- Upright of a button post: it holds a control box whose underside is 1,200 above the floor.
- Below, it is welded to a floor plate 10 thick; above, to the box's sheet bottom.
- Six 3 mm leads come down inside from a 30 mm hole in the box. They leave at the back through an M20 x 1.5 cable gland, 80 above the floor.
- Someone leaning on the box pushes 200 N sideways at 1.3 m. The box should not feel loose.
- Painted factory surroundings; one for each of 60 cells a year.

Square tube suits this: flat sides for the gland, a hollow for the leads and straight sawn ends for welding. The length is 1,200 − 10 = 1,190.

I take 60 x 60 x 5 in S235. The weakest place is the gland's hole. The push gives 244 N m there, and with a section modulus of about 13,000 mm³ left that is 19 MPa. What the user notices is movement: 200 x 1,290³ / (3 x 210,000 x 524,000) is about 1.3 mm at the height of the push, which feels firm.

The 5 mm wall also takes the gland's thread directly, with about three turns of 1.5 pitch, so no nut has to be held inside a closed tube. The 50 mm inside is wide for six thin leads, which makes them easy to draw through.

The model, in CadQuery:

```python
"""Stand tube. z = 0 is its foot on the floor plate, 10 above the floor; +Y is the back."""

import cadquery as cq


def panel(w, h, r):
    return cq.Sketch().rect(w, h).vertices().fillet(r)


CONSOLE_Z = 1200
STAND_T, STAND, STAND_WALL = 10, 60, 5
STAND_GLAND = cq.Workplane("XZ", origin=(0, STAND / 2, 70))

length = CONSOLE_Z - STAND_T  # runs along z from 0
r = 1.5 * STAND_WALL
bore = STAND - 2 * STAND_WALL

outside = cq.Workplane("XY").placeSketch(panel(STAND, STAND, r)).extrude(length)
inside = cq.Workplane("XY").placeSketch(panel(bore, bore, r - STAND_WALL)).extrude(length)
gland = STAND_GLAND.circle(20 / 2).extrude(STAND_WALL)

result = outside.cut(inside).cut(gland)
```
